This part locks a fan module into its bay and lets go when the user squeezes its outer end inward. Distances are from the module's front face and from the inner face of its right side wall.

It is fixed by two 2 mm rivets, 33.5 behind the front and 3 above and below mid-height, on a boss that stands 1.2 inward from the wall. It leaves through a front notch 13 high, which reaches 3.8 inward from the wall face and 8 back along the wall. The fan is 6.5 inside the wall. The bay's wall lies 1.35 outside the datum wall face, give or take 0.15, and has a window starting just under 1 mm behind the front. Engage it by at least 1, and come back to within 1.2 of the datum face when squeezed.

A plastic grip will be moulded on from 2.6 in front of the face outward, and pressed about 8 in front. Hold a 70 N outward pull; release under 15 N. It works in 60 °C air, 100,000 a year.

The same strip has to be spring, lock and lever, so it is hard 301 stainless, 0.6 x 12, stamped in a progressive die. From the riveted pad it rises at 3.5 degrees to the wall and runs along it out through the notch.

Two catches 2.8 wide are lanced up at 25 degrees. Their slope lets them ride in, and their ends stop 1.0 behind the front. With the blade flat on the wall, the outer corners would stand 2.7 off its face, which engages the window by 1.2 at worst. But a root bent only to touch the wall would leave 0.9 if it came out half a degree short, below the 1 needed. So the root is bent 1.5 degrees further than the rise, to 5, and the leaf presses on the wall. This leans the blade 0.75 degrees inward from its knee, which costs the catches 8.4 x sin 0.75° = 0.11: they stand 2.57 off the wall face and keep 1.07 at worst, or 1.03 with the root half a degree over. The larger bend and the lean also carry the catches' ends 0.1 outward, so the catches start 0.1 further back, to stay behind the window's edge. At 35 N each with a lever of 2.43, bending is 35 x 2.43 / 0.168 = 506 MPa, a little over half the 965 MPa that full-hard 301 has as its least yield. The slits' ends will see more and need a test.

Stiffness at the grip is about 2.3 N/mm, and the catches clear after some 2.3 of travel, so about 5 N before any preload, and about 8 N with those 1.5 degrees. A 3 mm eye near the end keys the moulded grip.

The part in CadQuery (millimetres):

```python
"""Latch, as bent: free, before the side wall presses its leaf back.

x runs outward from the pad's bend, 29.5 behind the module's front; y is 0 at mid-height;
z runs toward the side wall, whose inner face is at 1.8.
The blade's own x values (KNEE_X, CATCH_X, SLOT_END, EYE_X, BLADE_END, TAB_X) count from the front.
"""

import math
import cadquery as cq

WALL_R = 1.8
BOSS_H = 1.2
RIVET_HOLE = 2.1
RIVET_Y = 33.5
RIVET_Z = 3
LEAF_W, LEAF_T, LEAF_R = 12, 0.6, 2.4
LEAF_ANGLE, LEAF_Y, LEAF_PAD = 3.5, 29.5, 7.5
LEAF_FREE = 1.5  # degrees that the root is bent beyond the rise, to press the leaf on the wall
RAMP_L = BOSS_H / math.sin(math.radians(LEAF_ANGLE)) - (2 * LEAF_R + LEAF_T) * math.tan(math.radians(LEAF_ANGLE / 2))
KNEE_X = RAMP_L * math.cos(math.radians(LEAF_ANGLE)) + (2 * LEAF_R + LEAF_T) * math.sin(math.radians(LEAF_ANGLE)) - LEAF_Y
CATCH_X, CATCH_L, CATCH_W, CATCH_Y, CATCH_R, SLOT_END = -7.6, 5.8, 2.8, 2.45, 0.9, 2
CATCH_ANGLE = 25  # two lanced ramps, whose ends hook into the window in the bay's wall
BLADE_END, EYE_X, EYE_D = 9.8, 6.2, 3  # the tab is moulded on, and keyed through the eye
TAB_X = 2.6
FROM_X = (False, True, False)


def fold(location, width, angle, r=LEAF_R, t=LEAF_T):
    """A bend that starts on the location's y axis and turns toward its z, and the location of the flat after it."""
    bend = (
        cq.Workplane("YZ")
        .moveTo(0, t / 2)
        .rect(width, t)
        .revolve(angle, (0, r + t, 0), (-1, r + t, 0))
    )
    return bend.val().moved(location), after(location, angle, r, t)


def after(location, angle, r, t):
    turn = cq.Location((0, 0, 0), (0, 1, 0), -angle)
    return location * cq.Location((0, 0, r + t)) * turn * cq.Location((0, 0, -r - t))


# The blade turns about the root's bend with the preload
BLADE = after(cq.Location((0, 0, 0)), LEAF_FREE, LEAF_R, LEAF_T) * cq.Location((LEAF_Y, 0, BOSS_H))


def make_pad():
    rivets = (
        cq.Workplane()
        .pushPoints([(LEAF_Y - RIVET_Y, y) for y in (-RIVET_Z, RIVET_Z)])
        .circle(RIVET_HOLE / 2)
        .extrude(LEAF_T)
    )
    return (
        cq.Workplane()
        .box(LEAF_PAD, LEAF_W, LEAF_T, centered=FROM_X)
        .translate((-LEAF_PAD, 0, 0))
        .edges("|Z and <X")
        .fillet(WALL_R)
        .cut(rivets)
    )


def make_blade():
    """With the slots that the catches rise from."""
    slots = (
        cq.Workplane()
        .pushPoints([(CATCH_X, -CATCH_Y), (CATCH_X, CATCH_Y)])
        .box(SLOT_END - CATCH_X, CATCH_W, LEAF_T, centered=FROM_X)
    )
    eye = cq.Workplane().moveTo(EYE_X, 0).circle(EYE_D / 2).extrude(LEAF_T)
    return (
        cq.Workplane()
        .box(BLADE_END - KNEE_X, LEAF_W, LEAF_T, centered=FROM_X)
        .translate((KNEE_X, 0, 0))
        .edges("|Z and >X")
        .fillet(LEAF_T / 2)
        .cut(slots)
        .edges("|Z")
        .edges(cq.selectors.BoxSelector((0, -LEAF_W, -LEAF_T), (TAB_X, LEAF_W, 2 * LEAF_T)))
        .fillet(LEAF_T / 2)
        .cut(eye)
    )


def make_catch():
    return (
        cq.Workplane()
        .box(CATCH_L, CATCH_W, LEAF_T, centered=FROM_X)
        .edges("|Z and >X")
        .fillet(CATCH_R)
    )


root, ramp = fold(cq.Location((0, 0, 0)), LEAF_W, LEAF_ANGLE + LEAF_FREE)
knee, _ = fold(
    BLADE * cq.Location((KNEE_X, 0, LEAF_T)) * cq.Location((0, 0, 0), (0, 1, 0), 180), LEAF_W, LEAF_ANGLE
)
latch = (
    make_pad()
    .union(cq.Workplane(obj=root))
    .union(cq.Workplane(obj=cq.Workplane().box(RAMP_L, LEAF_W, LEAF_T, centered=FROM_X).val().moved(ramp)))
    .union(cq.Workplane(obj=knee))
    .union(cq.Workplane(obj=make_blade().val().moved(BLADE)))
)
for y in (-CATCH_Y, CATCH_Y):
    bend, face = fold(BLADE * cq.Location((CATCH_X, y, 0)), CATCH_W, CATCH_ANGLE)
    latch = latch.union(cq.Workplane(obj=bend)).union(cq.Workplane(obj=make_catch().val().moved(face)))

result = latch
```
